- The part closes the top of a 3-inch quadcopter and carries its battery, held by a strap about 10 mm wide.
- Datum: the craft's centre, nose toward -y.
- Seven posts with M2 screws support it: (±10, -43.5), (±10, -18.3), (0, 19.5) and (±6, 43.5).
- A digital video unit may be fitted on M2 holes at (±10, ±10).
- A camera 14 mm wide tilts upward between the front posts, about a pivot at y = -34; its view must stay free.
- Propellers 76.2 mm across turn about (±52.5, ±43); keep out of their discs in plan.
- Load: 8 N from the payload, either way, midway between the posts at y = -18.3 and 19.5.
- Mass matters; crashes are common.
- Yearly need: 500.

Glass-epoxy sheet, 1.5 mm thick, is routed to this outline without any tooling. The front corners are rounded at 2.5 mm about their posts. They end 12.5 mm from the centre line, and the propeller discs at 14.4 mm.

A round notch of 7.5 mm radius between the front posts opens the camera's view. In the middle, a window on each side leaves a rail 2.5 mm wide and straight for 13 mm, which takes the strap. The rails run between the bosses of the video holes, so those holes cost little extra material.

At mid-span the two rails and the 6.2 mm spine between the windows share the load: 8 x 37.8 / 4 = 76 N mm over 4.2 mm³ is 18 MPa. That leaves plenty for a crash. Behind the middle the plate narrows to its two tail posts, with a window each side of the spine to save mass.

The model, in FreeCAD:

```python
"""Top plate."""

from math import atan2, asin, cos, hypot, pi, sin
import FreeCAD as App
import Part
from FreeCAD import Vector

M2_CLEAR = 2.2
PLATE_T = 1.5
POST_X, TAIL_POST_X = 10, 6
END_POST_Y, ROOT_POST_Y, CENTRE_POST_Y = 43.5, 18.3, 19.5
VIDEO_PITCH = 20                                 # HD video unit standard, 20 x 20 M2
EAR_R, TAIL_EAR_R, VIDEO_BOSS_R = 2.5, 2.25, 2.2
CORNER_R = 0.6                                   # window corners, just over the router bit's radius
NOTCH_Y = -38.5                                  # centre of the camera notch
FORK_Y, FORK_R = 41.6, 2.4
TOP_SWEEP_Y = 35.5
SWEEP_R = 30
RAIL_W, RAIL_BLEND_Y, RAIL_BLEND_R = 2.5, 6.6, 1.5   # the rails that the battery strap goes round
MID_WINDOW_INNER, MID_WINDOW_OUTER = (3.7, 9.9), (7, 11.6)
TOP_TAIL_WINDOW = [(2.6, 21.6), (5.7, 23.2), (5.7, 37.5), (2.6, 36.6)]
SLOT_X, SLOT_Y, SLOT_W, SLOT_L, SLOT_FOOT = 0.8, -27.2, 2, 12, 5.5   # the two L slots
CORNERS = [(1, -1), (-1, -1), (1, 1), (-1, 1)]   # the pilot's front left, front right, rear left, rear right
NOSE_POSTS = [(s * POST_X, -END_POST_Y) for s in (1, -1)]
FRONT_ROOTS = [(s * POST_X, -ROOT_POST_Y) for s in (1, -1)]
TAIL_POSTS = [(0, CENTRE_POST_Y), *((s * TAIL_POST_X, END_POST_Y) for s in (1, -1))]
VIDEO_HOLES = [(sx * VIDEO_PITCH / 2, sy * VIDEO_PITCH / 2) for sx, sy in CORNERS]


def contour(rounds):
    """The face inside a line that runs anticlockwise, like a belt, round circles (x, y, r). A negative r is a hollow."""
    following_rounds = rounds[1:] + rounds[:1]
    runs = []
    for (x0, y0, r0), (x1, y1, r1) in zip(rounds, following_rounds):
        way = atan2(y1 - y0, x1 - x0) - asin((r1 - r0) / hypot(x1 - x0, y1 - y0))
        out = Vector(sin(way), -cos(way), 0)
        runs.append((way, Vector(x0, y0, 0) + out * r0, Vector(x1, y1, 0) + out * r1))
    edges = []
    for (x, y, r), (way, start, end), (next_way, following, _) in zip(following_rounds, runs, runs[1:] + runs[:1]):
        # anticlockwise round a boss, clockwise round a hollow
        turn = (next_way - way) % (2 * pi) if r > 0 else -((way - next_way) % (2 * pi))
        half_way = way + turn / 2
        middle = Vector(x, y, 0) + Vector(sin(half_way), -cos(half_way), 0) * r
        edges += [Part.LineSegment(start, end).toShape(), Part.Arc(end, middle, following).toShape()]
    return Part.Face(Part.Wire(edges))


def both_sides(rounds):
    """The +x half's circles, followed by their mirror images."""
    return rounds + [(-x, y, r) for x, y, r in reversed(rounds) if x]


def window(corners):
    return contour([(x, y, CORNER_R) for x, y in corners])


def pair(face):
    """Cutters through the plate for the face and its mirror image."""
    cutter = face.extrude(Vector(0, 0, PLATE_T))
    return [cutter, cutter.mirror(Vector(0, 0, 0), Vector(1, 0, 0))]


def tail(sweep_y):
    return [(TAIL_POST_X + TAIL_EAR_R + SWEEP_R, sweep_y, -SWEEP_R), (TAIL_POST_X, END_POST_Y, TAIL_EAR_R), (0, FORK_Y, -FORK_R)]


v = VIDEO_PITCH / 2
outer, inner = v + RAIL_W / 2 + RAIL_BLEND_R, v - RAIL_W / 2 - RAIL_BLEND_R
(xi, yi), (xo, yo) = MID_WINDOW_INNER, MID_WINDOW_OUTER
edge = contour(both_sides([
    (0, NOTCH_Y, EAR_R - POST_X), (POST_X, -END_POST_Y, EAR_R), (POST_X, -ROOT_POST_Y, EAR_R),
    (v, -v, VIDEO_BOSS_R), (outer, -RAIL_BLEND_Y, -RAIL_BLEND_R), (outer, RAIL_BLEND_Y, -RAIL_BLEND_R), (v, v, VIDEO_BOSS_R),
    (POST_X, ROOT_POST_Y, EAR_R), *tail(TOP_SWEEP_Y)]))
strap_window = contour([
    (xi, -yi, CORNER_R), (xo, -yo, CORNER_R), (v, -v, -VIDEO_BOSS_R), (inner, -RAIL_BLEND_Y, RAIL_BLEND_R),
    (inner, RAIL_BLEND_Y, RAIL_BLEND_R), (v, v, -VIDEO_BOSS_R), (xo, yo, CORNER_R), (xi, yi, CORNER_R)])
left, right = SLOT_X + CORNER_R, SLOT_X + SLOT_W - CORNER_R
bottom, top = SLOT_Y + CORNER_R, SLOT_Y + SLOT_L - CORNER_R
toe = SLOT_X + SLOT_FOOT - CORNER_R
l_slot = contour([
    (left, bottom, CORNER_R), (toe, bottom, CORNER_R), (toe, SLOT_Y + SLOT_W - CORNER_R, CORNER_R),
    (SLOT_X + SLOT_W + CORNER_R, SLOT_Y + SLOT_W + CORNER_R, -CORNER_R),
    (right, top, CORNER_R), (left, top, CORNER_R)])

plate = edge.extrude(Vector(0, 0, PLATE_T))
windows = [*pair(strap_window), *pair(window(TOP_TAIL_WINDOW)), *pair(l_slot)]
holes = [Part.makeCylinder(M2_CLEAR / 2, PLATE_T + 2, Vector(x, y, -1))
         for x, y in [*NOSE_POSTS, *FRONT_ROOTS, *TAIL_POSTS, *VIDEO_HOLES]]

result = plate.cut(windows + holes)
Part.show(result)
```
